Design the upper left flank of a delivery robot's shell: a weather cover with a wheel arch, a window and an emergency stop. 20 are needed a year, and tooling money is short.

From the body's middle (x forward, y left) and the road (z):
- Given skin, widest at y 216; seams at z 135 below and at the end panels, whose tips are at x ±274, z 265.5. The neighbours' tongues reach 7 mm behind these seams, 3.3 mm under the skin. The shell's top is at z 418.5, but the window's flat brings this panel's own top edge down to about z 405. There the lid's rim passes inside it, 2 mm off, with sponge tape between.
- Wheel: 275 mm diameter at x 148, z 137.5, inner side at y 208. A fixed spindle, 60 mm across, passes through to the turning hub, which is 118 mm across and starts at y 181. With the wheel off, the panel comes off over the hub. A foam collar fills the opening round the spindle.
- Frame wall: outer face y 153, top z 360. M4 threads in its top at x ±135, y 149, and in its face at (62, 175).
- Lower cover: M4 at (-156, 164), z 146, from above.
- Window: 3 mm pane, 302 long, on a flat sloping 40 degrees. At each end an amber lamp lens, fixed to the end panel, carries the flat on; its edge reaches just over the seam.
- Distance sensor behind it at x 0, y 182, z 395.5, tilted 6 degrees down, screws 36 apart.
- Stop button, 22 mm standard, at z 345, x about -88.

No mould is justified for 20 a year, and the arch, ears and tilted sensor seat face several ways. I print the panel in PA12 powder, with a 3 mm wall, and paint it.

The arch has a radius of 156 mm, 18.5 more than the tyre, and its floor at y 179 leaves 29 mm beside it. A 17 mm cove joins the two, and the upper half of a 128 mm round opening clears the hub.

One round hole, at (62, 175), locates the panel. Its screw sits in a deep well behind the wheel. The two ears on the frame's top and the lower lug have slots, 7.5 x 4.5, along the body, so a long printed part can vary without strain.

The window lies flush in a 3 mm rebate. Two small bosses hold the sensor at its 6 degrees. The wall becomes a flat pad, 40 mm wide and 5 thick, at the stop button, with a 22.3 mm hole and a key slot against turning.

CAD program (build123d, mm):

```python
"""Left side panel. It is drawn from the body's middle and the road; the result is then turned about that point, as it lies in the sintering chamber."""

import math
from functools import cache
from build123d import *

def sin(a):
    return math.sin(math.radians(a))


def cos(a):
    return math.cos(math.radians(a))


def tan(a):
    return math.tan(math.radians(a))


WHEEL_D = 275
AXLE_X, AXLE_Z = 148, WHEEL_D / 2
SHELL_BOTTOM = 62
SHELL_TOP = 418.5
RIM_TOP = 420
SHELL_ROWS = [(56, 246, 165.5, 4.3), (75, 260, 178, 4.3), (100, 274.5, 190.5, 4.25), (150, 291, 204, 4.2), (210, 301, 210.5, 4.15),
              (270, 306, 215, 4.15), (330, 307, 216.5, 4.15), (375, 300.5, 212.5, 4.15), (400, 291, 204.5, 4.15), (424, 274.5, 189, 4.15)]
RIM_ROWS = [(398, 252, 167, 5.5), (401, 257.5, 172.5, 5.15), (406, 264, 178.5, 4.7), (413, 269.5, 183.5, 4.35), (426, 275.5, 189.5, 4.1)]
WALL, RIM_WALL, SEAM = 3, 2.7, 0.8
LIP, LIP_PLAY, LIP_DEPTH = 7, 0.3, 5.5  # tongue behind each seam
RIM_GAP = 2
WAIST_Z, SKIRT_Z, SEAM_TIP_X = 265.5, 135, 274
CHEEK_X, CHEEK_LEAN, CHEEK_R, BROW_ANGLE = 219.5, 18, 36, 46
ARCH_R, ARCH_FLOOR, ARCH_COVE, ARCH_EDGE = 156, 179, 17, 3
HUB_HOLE_R = 64
FACET_Y, FACET_Z, FACET_SLOPE, FACET_BLEND, PANE_T = 204, 392, 40, 8, 3
WINDOW_LOW = [(2.5, 0), (-0.6, 151)]
LENS_LOW, LENS_HIGH = [(-0.6, 151.8), (-4, 168), (-10, 183), (-21, 197), (-37, 208)], [(-38.6, 208), (-30.4, 175), (-26.4, 135.8)]
SIDE_SENSOR_AT, SIDE_SENSOR_DIP, SIDE_SENSOR_SIZE = (182, 395.5), 6, (8, 26, 6)  # y and z of its back; it looks this much under level
LAMP_PITCH = 36
REAR_STOP_AT = (345, 106)
STOP_PAD = (40, 5)
STOP_DEPTH = 36
SIDE_NEST = (150, 25, 54)
SIDE_T = 8
FRAME_HALF = 145
FRAME_TOP = 360
SIDE_EARS = (-135, 135)
SIDE_LUG = (-156, 164, 146)
ARCH_SCREW = (62, 175)
EAR_T = 4
EAR_SLOT = 3
CLEAR = {3: 3.4, 4: 4.5, 5: 5.5, 6: 6.6, 8: 9}
UP = (Align.CENTER, Align.CENTER, Align.MIN)
DOWN = (Align.CENTER, Align.CENTER, Align.MAX)
FAR = 400
SIDES = (1, -1)


def at(point, way=(0, 0, 1), x=None):
    """A place whose z points along way."""
    return Plane(point, x_dir=x or ((0, 1, 0) if abs(way[0]) > 0.9 else (1, 0, 0)), z_dir=way).location


def on_face(z, spots, down=False):
    return [at((x, y, z), (0, 0, -1 if down else 1)) for x, y in spots]


def block(x0, x1, y0, y1, z0, z1, mode=Mode.ADD):
    with Locations(((x0 + x1) / 2, (y0 + y1) / 2, (z0 + z1) / 2)):
        Box(abs(x1 - x0), abs(y1 - y0), abs(z1 - z0), mode=mode)


def drill(places, d, depth):
    """Flat-ended holes that go down from each place."""
    with Locations(*places):
        Cylinder(d / 2, depth, align=DOWN, mode=Mode.SUBTRACT)


def row_at(rows, z):
    """Half length, half width and fullness at height z, on a fair curve through the rows."""
    steps = [b[0] - a[0] for a, b in zip(rows, rows[1:])]
    k = min(max(sum(r[0] <= z for r in rows) - 1, 0), len(steps) - 1)
    t, h, out = (z - rows[k][0]) / steps[k], steps[k], []
    for c in (1, 2, 3):
        rates = [(b[c] - a[c]) / s for a, b, s in zip(rows, rows[1:], steps)]
        inner = [(p * j + q * i) / (i + j) for p, q, i, j in zip(rates, rates[1:], steps, steps[1:])]
        slopes = [2 * rates[0] - inner[0], *inner, 2 * rates[-1] - inner[-1]]
        out.append((1 + 2 * t) * (1 - t) ** 2 * rows[k][c] + t * (1 - t) ** 2 * h * slopes[k] + t * t * (3 - 2 * t) * rows[k + 1][c] + t * t * (t - 1) * h * slopes[k + 1])
    return out


def on_skin(rows, z, angle):
    a, b, n = row_at(rows, z)
    r = (abs(cos(angle)) ** n + abs(sin(angle)) ** n) ** (-1 / n)
    return Vector(a * r * cos(angle), b * r * sin(angle), z)


def skin_slopes(rows, z, angle):
    """The skin's rise for each mm of height, and its outward normal."""
    along = on_skin(rows, z, angle + 0.1) - on_skin(rows, z, angle - 0.1)
    rise = (on_skin(rows, z + 0.05, angle) - on_skin(rows, z - 0.05, angle)) * 10
    return rise, along.cross(rise).normalized()


def plan(rows, z, inset=0, drop=0):
    """The closed outline, at height z - drop, of the face that lies inset under the skin."""
    points = []
    for angle in range(0, 360, 9):
        rise, normal = skin_slopes(rows, z, angle)
        point = on_skin(rows, z, angle) - normal * inset
        points.append(point + rise * (z - drop - point.Z))
    return Wire([Edge.make_spline(points, periodic=True, parameters=list(range(len(points) + 1)))])


@cache
def skin(inset):
    """The shell's plain body, or one that lies inset under it."""
    return Solid.make_loft([plan(SHELL_ROWS, z, inset) for z in (56, 76, 100, 128, 158, 190, 222, 254, 286, 318, 349, 378, 403, 424)])


@cache
def dish(outset):
    """The hollow of the rim, or a body that lies outset round it."""
    return Solid.make_loft([plan(RIM_ROWS, z, -outset, outset) for z in (398, 401, 405, 409.5, 414.5, 420, 426)])


def facet(side, depth=0):
    """The sloping flat that carries the window and the lamps: x runs down the slope, y along the robot."""
    normal = Vector(0, side * sin(FACET_SLOPE), cos(FACET_SLOPE))
    return Plane(Vector(0, side * FACET_Y, FACET_Z) - normal * depth, x_dir=(0, side * cos(FACET_SLOPE), -sin(FACET_SLOPE)), z_dir=normal)


def under_window(edge):
    middle = edge @ 0.5
    return middle.Z < FACET_Z and any(abs(facet(side).to_local_coords(middle).Z) < 0.01 for side in SIDES)


def on_arch(edge):
    spots = [edge @ t for t in (0.2, 0.5, 0.8)]
    return edge.geom_type == GeomType.BSPLINE and all(math.hypot(p.X - AXLE_X, p.Z - AXLE_Z) < ARCH_R + 0.1 and p.Z > SHELL_BOTTOM for p in spots)


@cache
def hull(inset, arches):
    """The shell's body, inset under the skin, with the lamp facets, and the wheel arches on the sides named."""
    with BuildPart() as body:
        add(skin(inset))
        with Locations(*[facet(side, inset + PANE_T * bool(inset)) for side in SIDES]):
            Box(200, 2 * FAR, 60, align=UP, mode=Mode.SUBTRACT)
        if not inset:
            fillet(body.edges().filter_by(under_window), FACET_BLEND)
        for side in arches:
            with BuildPart(mode=Mode.SUBTRACT) as arch:
                with Locations(at((AXLE_X, side * (ARCH_FLOOR - inset), AXLE_Z), (0, side, 0), (1, 0, -1))):
                    Cylinder(ARCH_R + inset, 80, align=UP)
                fillet(arch.edges().filter_by(GeomType.CIRCLE).sort_by(Axis.Y)[0 if side > 0 else -1], ARCH_COVE + inset)
        if arches and not inset:
            fillet(body.edges().filter_by(on_arch), ARCH_EDGE)
    return body.part


def cheek_x(z):
    return CHEEK_X - (WAIST_Z - z) * tan(CHEEK_LEAN)


def brow_x(z):
    return SEAM_TIP_X - (z - WAIST_Z) / tan(BROW_ANGLE)


def zone(name, grow):
    """A panel's outline seen from the side (x, z), grown all round."""
    low, high = SHELL_BOTTOM - 30, RIM_TOP + 30
    half = {"lower": [(cheek_x(low), low), (FAR, low), (FAR, WAIST_Z), (CHEEK_X, WAIST_Z)],
            "upper": [(SEAM_TIP_X, WAIST_Z), (FAR, WAIST_Z), (FAR, high), (brow_x(high), high)],
            "skirt": [(cheek_x(low), low), (cheek_x(SKIRT_Z), SKIRT_Z)],
            "side": [(cheek_x(SKIRT_Z), SKIRT_Z), (CHEEK_X, WAIST_Z), (SEAM_TIP_X, WAIST_Z), (brow_x(high), high)]}[name]
    with BuildSketch() as outline:
        Polygon(*half, *([(-x, z) for x, z in half[::-1]] if name in ("skirt", "side") else []), align=None)
        if cheeks := [v for v in outline.vertices() if abs(abs(v.X) - CHEEK_X) < 0.01]:
            fillet(cheeks, CHEEK_R)
        offset(amount=grow, kind=Kind.INTERSECTION)
    return outline.sketch


def across(sketch, y0):
    """A side view drawn out across the robot, from y0 to beyond its left side."""
    with BuildPart() as prism:
        with BuildSketch(Plane.XZ.offset(-y0)):
            add(sketch)
        extrude(amount=y0 - FAR)
    return prism.part


def panel_wall(name, arches, y0, lip_box=None):
    """The wall of one panel. lip_box (x0, x1, z0, z1) holds the stretch of its edge that carries a tongue for its neighbours."""
    own = zone(name, -SEAM / 2)
    with BuildPart() as wall:
        add(hull(0, arches))
        add(hull(LIP_DEPTH if lip_box else WALL, arches), mode=Mode.SUBTRACT)
        if lip_box:
            x0, x1, z0, z1 = lip_box
            window = Face.make_rect(x1 - x0, z1 - z0, Plane(((x0 + x1) / 2, (z0 + z1) / 2)))
            band = Sketch((zone(name, LIP) - zone(name, -LIP) & window).faces())
            add(across(own + band, y0), mode=Mode.INTERSECT)
            add((across(zone(name, 2) - band, y0 - 1) & hull(WALL, arches)).solids(), mode=Mode.SUBTRACT)
            beyond = Sketch((zone(name, LIP + 1) - own).faces())
            add((across(beyond, y0 - 1) - hull(WALL + LIP_PLAY, arches)).solids(), mode=Mode.SUBTRACT)
        else:
            add(across(own, y0), mode=Mode.INTERSECT)
        block(-FAR, FAR, -FAR, FAR, SHELL_BOTTOM, SHELL_TOP, Mode.INTERSECT)
        if arches:
            with Locations(at((AXLE_X, 0, AXLE_Z), (0, 1, 0))):
                Cylinder(HUB_HOLE_R, 2 * FAR, mode=Mode.SUBTRACT)
    return wall.part


def ears(places, reach, rib, arches):
    """Tabs that lie on the frame or the lower cover and run outward, along each place's own x, to the panel's wall; from reach on, a rib of height rib stiffens each."""
    with BuildPart() as tabs:
        for place in places:
            with Locations(place * Pos(-6 - EAR_SLOT, 0)):
                Box(130, 22, EAR_T, align=(Align.MIN, Align.CENTER, Align.MIN))
            with BuildSketch(Plane(place * Rot(90, 0, 0))):
                Polygon((reach, EAR_T / 2), (reach + 120, EAR_T / 2), (reach + 120, rib), align=None)
            extrude(amount=WALL / 2, both=True)
        add(hull(WALL / 2, arches), mode=Mode.INTERSECT)
    return tabs.part


def pane_rebate(side):
    """The seat of window and lenses, open toward the rim."""
    edge = [(s + 0.3, x + 0.2) for s, x in LENS_LOW]
    with BuildPart() as rebate:
        with BuildSketch(facet(side, PANE_T)):
            with BuildLine():
                ThreePointArc((edge[0][0], -edge[0][1]), (WINDOW_LOW[0][0] + 0.3, 0), edge[0])
                for end in SIDES:
                    ThreePointArc(*[(s, end * x) for s, x in edge[:3]])
                    ThreePointArc(*[(s, end * x) for s, x in edge[2:]])
                Polyline(edge[-1], (-48, edge[-1][1] + 0.6), (-48, -edge[-1][1] - 0.6), (edge[-1][0], -edge[-1][1]))
            make_face()
        extrude(amount=PANE_T + 2)
    return rebate.part


def nested(shape, turn):
    """A panel as it lies in the sintering chamber."""
    with BuildPart() as laid:
        add(shape, rotation=turn)
    return laid.part


def side_ear_places(side):
    """Where a side panel's ears and lug lie; x points outward."""
    spots = [(x, FRAME_HALF + SIDE_T / 2, FRAME_TOP) for x in SIDE_EARS] + [SIDE_LUG]
    return [at((x, side * y, z), x=(0, side, 0)) for x, y, z in spots]


def arch_screw_place(side):
    return at((ARCH_SCREW[0], side * (FRAME_HALF + SIDE_T + EAR_T), ARCH_SCREW[1]), (0, side, 0))


def side_sensor_place(side):
    """The back of a side sensor; it looks along z."""
    y, z = SIDE_SENSOR_AT
    return at((0, side * y, z), (0, side * cos(SIDE_SENSOR_DIP), -sin(SIDE_SENSOR_DIP)), (0, side * sin(SIDE_SENSOR_DIP), cos(SIDE_SENSOR_DIP)))


def stop_place(spot):
    """A place just proud of the skin, with z outward and x upward."""
    rise, normal = skin_slopes(SHELL_ROWS, *spot)
    return at(on_skin(SHELL_ROWS, *spot) + normal * 0.5, normal, rise)


def stop_mount(spot):
    """A flat pad with the keyed 22.3 hole of IEC 60947-5-1."""
    with Locations(stop_place(spot)):
        Cylinder(STOP_PAD[0] / 2, STOP_PAD[1], align=DOWN)
        Cylinder(22.3 / 2, 2 * STOP_DEPTH, mode=Mode.SUBTRACT)
        Box(13, 3.2, 2 * STOP_DEPTH, align=(Align.MIN, Align.CENTER, Align.CENTER), mode=Mode.SUBTRACT)


def lens_way(end):
    """Room under a lens's edge, so that the side panel slides off while the lens stays."""
    low, high = (facet(1, PANE_T + 0.4).from_local_coords((s, -end * (x - 0.4))) for s, x in (LENS_LOW[0], LENS_HIGH[-1]))
    with BuildPart() as way:
        with BuildSketch(Plane.XZ.offset(-low.Y - 0.6)):
            Polygon((low.X, low.Z), (high.X, high.Z), (high.X, SHELL_TOP), (low.X + end * 10, SHELL_TOP), (low.X + end * 10, low.Z), align=None)
        extrude(amount=40, dir=(0, -1, 0))
    return way.part


@cache
def side_panel():
    *top, lug = side_ear_places(1)
    sensor, (height, width, depth) = side_sensor_place(1), SIDE_SENSOR_SIZE
    feet = [sensor * place for place in on_face(depth, both_sides([0], LAMP_PITCH / 2), down=True)]
    with BuildPart() as panel:
        add(panel_wall("side", (1,), 100))
        with Locations(*feet):  # bosses for the side sensor, and its opening under the window
            Cylinder(3, 8, align=DOWN)
        drill(feet, 1.8, 5.2)
        with Locations(sensor):
            Box(height + 1, width + 1, 21, align=UP, mode=Mode.SUBTRACT)
        add(dish(RIM_WALL + RIM_GAP), mode=Mode.SUBTRACT)
        add(pane_rebate(1), mode=Mode.SUBTRACT)
        add([lens_way(end) for end in SIDES], mode=Mode.SUBTRACT)
        add(ears(top, 7, -60, (1,)))
        add(ears([lug], 9, 90, (1,)))
        with BuildSketch(*[Plane(place) for place in (*top, lug)]):
            SlotOverall(CLEAR[4] + EAR_SLOT, CLEAR[4], rotation=90)
        extrude(amount=EAR_T, mode=Mode.SUBTRACT)
        with Locations(arch_screw_place(1) * Pos(0, 0, -EAR_T)):  # well for the screw behind the wheel
            Cylinder(8, ARCH_FLOOR - WALL / 2 - FRAME_HALF - SIDE_T, align=UP)
        drill([arch_screw_place(1) * Pos(0, 0, 30)], 11, 30)
        drill([arch_screw_place(1)], CLEAR[4], EAR_T)
    return panel.part


def both_sides(xs, y):
    return [(x, side * y) for side in SIDES for x in xs]


with BuildPart() as panel:
    add(side_panel())
    stop_mount(REAR_STOP_AT)

result = nested(panel.part, SIDE_NEST)
```
